A toy's only button works a small switch on a circuit board behind the shell. One is needed in each of 30,000 toys a year.

Measured from the shell's inner face, along the button's axis:

- The shell is 2 mm thick there, with a 6.3 mm hole.
- The switch's plunger tip is 1.8 mm inside, centred 0.8 mm below the axis. It closes after 0.3 mm at 1.6 N and springs back.
- The board's edge is 2.5 mm inside and starts 1.6 mm below the axis. The button must never stop on it.
- Other parts leave 5 mm to each side of the axis.
- The button goes in from inside before the board, and can't fall or be pulled out.
- A child will press as hard as possible; little of that may reach the switch.
- Moulding tolerances must not hold the switch closed.

The cap is a plain stepped pin in ABS, moulded with its parting line at the flange, where the gate stays hidden.

The 8 mm flange can't pass the 6.3 mm hole, so the cap is captive. It is 1.3 mm thick, which leaves 0.5 mm of free travel before the plunger and so keeps the switch open if sizes vary. It is also wide enough to cover a plunger that sits below the axis.

The 6 mm pin is 2.8 mm long: the shell's 2 mm plus 0.8 mm of travel. When the switch closes, the pin is flush with the outside, and a finger then presses mostly on the shell. The flange's back is by then 2.1 mm inside, 0.4 mm clear of the board's edge. The pin's outer edge is rounded to 0.6 mm.

CAD program (OpenSCAD, mm):

```openscad
// Button cap.

$fn = 96;

PAD_Y = 47;
PAD_WALL = 2;
BUTTON_D = 6;
BUTTON_STROKE = 0.3;
PLUNGER_TIP_Y = 43.2;
BUTTON_PLAY = 0.5;  // free travel before the cap meets the switch
BUTTON_TRAVEL = BUTTON_PLAY + BUTTON_STROKE;  // the cap then lies on the closed switch, flush with the shell's outside

height = PAD_WALL + BUTTON_TRAVEL;
flange = PAD_Y - PAD_WALL - PLUNGER_TIP_Y - BUTTON_PLAY;
taper = 0.05;  // the radius lost from the flange to the top
rounding = 0.6;
steps = 24;

// z = 0 is the face of the flange that stops on the shell; its other face presses the switch
module cap() {
    draft = atan(taper / height);
    // centre of the arc that touches the top and the tapered side
    z = height - rounding;
    x = BUTTON_D / 2 - z * tan(draft) - rounding / cos(draft);

    rotate_extrude()
        polygon(concat(
            [
                [0, -flange],
                [BUTTON_D / 2 + 1, -flange],
                [BUTTON_D / 2 + 1, 0],
                [BUTTON_D / 2, 0]
            ],
            [
                for (i = [0 : steps])
                    let (a = draft + (90 - draft) * i / steps)
                    [x + rounding * cos(a), z + rounding * sin(a)]
            ],
            [[0, height]]
        ));
}

cap();
```
